A small robot arm turns on an upright shaft 9.98 mm in diameter, and this toothed wheel drives it. The driving pinion has 27 teeth of module 2, 20 degree pressure angle, profile shift -0.5 and 5 mm thickness. It stands 66 mm from the shaft, and turns 260 degrees for 180 of the arm, with up to 2.3 N m at the arm. A 3 mm hole in the pinion, in line with one of its teeth, faces the shaft at mid travel. The wheel rests on a 13 mm collar of the shaft, under a 32 mm hub with M3 threads at (±6, ±10) mm from the axis, x pointing at the pinion at mid travel. Below it lies a bearing block whose two M6 screws, 45 mm apart across the axis with 10.5 mm heads, can only be tightened once shaft and wheel are in place. The assembler must be able to find mid travel by eye. Greased, indoors; 300 a year.

The ratio asks for 27 x 260 / 180 = 39 teeth. At module 2 the pitch radii then add up to the 66 mm between the shafts, so the wheel takes a shift of +0.5 to match the pinion's -0.5. It comes out 84 mm across.

The tooth force is 2.3 / 0.039 = 59 N. On 5 mm of width that gives about 59 / (5 x 2 x 0.4) = 15 MPa, so plain mild steel will do. At this speed and number, laser-cut teeth are accurate enough. Each is thinned by 0.15 mm for backlash, and blackening adds almost nothing to the flanks. The 10 mm bore is reamed, since it centres the wheel.

Four 3.4 mm holes take the hub's screws. Two 14 mm holes, 45 apart, let a driver and the block's screw heads through. A 3 mm hole, 33.5 from the axis and in line with a tooth gap, points at the pinion at mid travel.

CAD program (CadQuery, mm):

```python
"""Yaw wheel."""

import math
import cadquery as cq

M3_CLEAR = 3.4
PLATE_T = 5
YAW_MODULE = 2
YAW_WHEEL = 39
YAW_SHIFT = 0.5  # profile shift, taken from the pinion and given to the wheel
TIMING_D, TIMING_IN = 3, 6.5  # a hole, set in from the shifted pitch circle of 40 mm radius; it faces the pinion's hole at mid travel
BACKLASH = 0.15
SHAFT_D = 10
HUB_BOLTS = [(i * 6, k * 10) for i in (-1, 1) for k in (-1, 1)]
BLOCK_PITCH = 45
DRIVER_HOLE = 14


def polar(r, angle):
    return r * math.cos(math.radians(angle)), r * math.sin(math.radians(angle))


def gear(module, count, first=0, backlash=BACKLASH, shift=0):
    """Root circle and 20 degree involute teeth, from the angle first onward."""
    pitch, middle = module * count / 2, module * (count / 2 + shift)
    base, root, tip = pitch * math.cos(math.radians(20)), middle - 1.25 * module, middle + module
    thick = module * (math.pi / 2 + 2 * shift * math.tan(math.radians(20))) - backlash

    def involute(r):
        return math.sqrt((r / base) ** 2 - 1) - math.acos(base / r)

    def flank(r):
        return math.degrees(thick / (2 * pitch) + involute(pitch) - involute(r))

    outline = cq.Workplane("XY").moveTo(*polar(root, first - flank(root)))
    for k in range(count):
        a = first + k * 360 / count
        outline = (
            outline
            .threePointArc(polar(middle, a - flank(middle)), polar(tip, a - flank(tip)))
            .threePointArc(polar(tip, a), polar(tip, a + flank(tip)))
            .threePointArc(polar(middle, a + flank(middle)), polar(root, a + flank(root)))
            .threePointArc(polar(root, a + 180 / count), polar(root, a + 360 / count - flank(root)))
        )
    return outline.close()


wheel = (
    gear(YAW_MODULE, YAW_WHEEL, 180 / YAW_WHEEL, shift=YAW_SHIFT)
    .extrude(PLATE_T)
    .faces(">Z")
    .workplane(origin=(0, 0, PLATE_T))
    .hole(SHAFT_D)
    .pushPoints(HUB_BOLTS)
    .hole(M3_CLEAR)
    .pushPoints([(YAW_MODULE * (YAW_WHEEL / 2 + YAW_SHIFT) - TIMING_IN, 0)])
    .hole(TIMING_D)
    .rarray(BLOCK_PITCH, 1, 2, 1)
    .hole(DRIVER_HOLE)
)

result = wheel
```
